Two per unit, 240 a year: upright guides that steer the back of a wafer cassette from at least 80 mm above its seat. Datum for each: its slot's centreline on the seat, at the clamp's middle; y rearward.

The cassette has a vertical wing beside each guide, inner face 9.5 mm outward of the slot's line, 5 mm thick, ending at y -12. Catch it when it is 4 mm off sideways or rearward, even if tilted. Final locating is done elsewhere and needs 0.3 mm of freedom.

Wafers of 75 mm radius are centred at y -96, 34.5 mm inward, the lowest 14.5 mm up. Keep 2.5 mm clear, also with the guide set 2 mm forward.

The platform is 6.5 mm thick, its slot 9.5 wide with a round end at y -37. A 3 mm plate below must pinch it, with two M3 x 8 screws at y ±7.75. The tip may be pushed with 50 N.

Left and right wings are mirror images, so a shape symmetrical about its slot serves both with one part number. It is milled from 6061-T6 bar, tumbled and anodised.

A central rib, 17 mm wide at the foot, runs inside the wing with 1 mm of play. Shoulders beside it, 32 mm over both, stop the wing's end with 0.5 mm. These faces are upright for 6 mm, then lean away by 3 degrees, so a tilted cassette can't wedge. At the top the rib catches 5.7 mm sideways and the shoulder 4.5 rearward.

The rib is 95 mm high and the shoulders end at 83, a step where a wing that misses lands before wafers reach the tip. The lowest wafer clears the rib by 4.9 mm, or 3 with the guide 2 mm forward.

The back slopes, deepest at the foot, where a push bends it most. The tongue is 9.3 wide and 6 high, below the platform's thickness, so the clamp pinches. Its threads are blind.

CAD program (OpenSCAD, mm):

```openscad
// Rear guide. Its tapered rib guides the inside of one rear wing, and the shoulder beside the rib stops the wing's end.
// Both lean away above the land, so that a tilted cassette can't wedge.
// Drawn upside down: z runs down from the seat, so the tip is at z -95 and the tongue at z 0 to 6.

$fn = 96;

PLATFORM_T = 6.5;
SLOT_W = 9.5;
REAR_SLOT_X = 34.5;
CASSETTE_REAR = 84;
RAILS_INSIDE = 88;
REAR_GUIDE_Y = 96;
CLAMP_PITCH = 15.5;
TONGUE_W = SLOT_W - 0.2;
TONGUE_H = PLATFORM_T - 0.5;  // lower than the platform, so that the clamp pinches
REAR_NOSE = -21;
GUIDE_TAP = 6.5;
GUIDE_DRILL = 8;
LAND = 6;  // the funnels end upright
GUIDE_PLAY = 1;  // play at each face
WING_PLAY = 0.5;  // play behind the wings
REAR_W = 32;
REAR_H = 95;
REAR_HEEL = 14;
REAR_TIP = 8;
REAR_FLARE = 3;
REAR_STEP_Y = 0;
REAR_STEP_H = 83;  // wings that miss land on this step before a wafer can reach the tip
REAR_LEAN = tan(REAR_FLARE);
REAR_TIP_Y = REAR_NOSE + (REAR_H - LAND) * REAR_LEAN;
REAR_CHEEK = RAILS_INSIDE / 2 - GUIDE_PLAY - REAR_SLOT_X;
REAR_FACE = CASSETTE_REAR + WING_PLAY - REAR_GUIDE_Y;
M3 = 3;
M3_CORE = 2.5;
CLAMP_HOLES = [[0, -CLAMP_PITCH / 2], [0, CLAMP_PITCH / 2]];
eps = 0.01;

// Its round end meets the slot's end squarely, and can't wedge there.
module tongue_outline(heel, nose) {
    hull()
        for (y = [nose + TONGUE_W / 2, heel - TONGUE_W / 2])
            translate([0, y]) circle(d = TONGUE_W);
}

module rear_guide_outline() {
    polygon([
        [REAR_NOSE, TONGUE_H], [REAR_NOSE, -LAND], [REAR_TIP_Y, -REAR_H], [REAR_TIP_Y + REAR_TIP, -REAR_H],
        [REAR_STEP_Y, -REAR_STEP_H], [REAR_HEEL, 0], [REAR_HEEL, TONGUE_H]
    ]);
}

module rib() {
    tip = REAR_CHEEK - (REAR_H - LAND) * REAR_LEAN;
    rotate([90, 0, 0])
        linear_extrude(2 * REAR_W, center = true)
            polygon([
                [-REAR_CHEEK, 0], [-REAR_CHEEK, -LAND], [-tip, -REAR_H],
                [tip, -REAR_H], [REAR_CHEEK, -LAND], [REAR_CHEEK, 0]
            ]);
}

module shoulder() {
    rotate([90, 0, 90])
        linear_extrude(REAR_W, center = true)
            polygon([
                [REAR_FACE, 0], [REAR_FACE, -LAND],
                [REAR_FACE + (REAR_STEP_H - LAND) * REAR_LEAN, -REAR_STEP_H],
                [REAR_HEEL, -REAR_STEP_H], [REAR_HEEL, 0]
            ]);
}

module clamp_hole() {
    translate([0, 0, -GUIDE_DRILL]) cylinder(d = M3_CORE, h = GUIDE_DRILL);
    translate([0, 0, -GUIDE_TAP]) cylinder(d = M3, h = GUIDE_TAP + eps);
}

difference() {
    union() {
        intersection() {
            union() {
                rib();
                shoulder();
            }
            rotate([90, 0, 90])
                linear_extrude(REAR_W, center = true) rear_guide_outline();
        }
        linear_extrude(TONGUE_H) tongue_outline(REAR_HEEL, REAR_NOSE);
    }
    for (p = CLAMP_HOLES)
        translate([p[0], p[1], TONGUE_H]) clamp_hole();
}
```
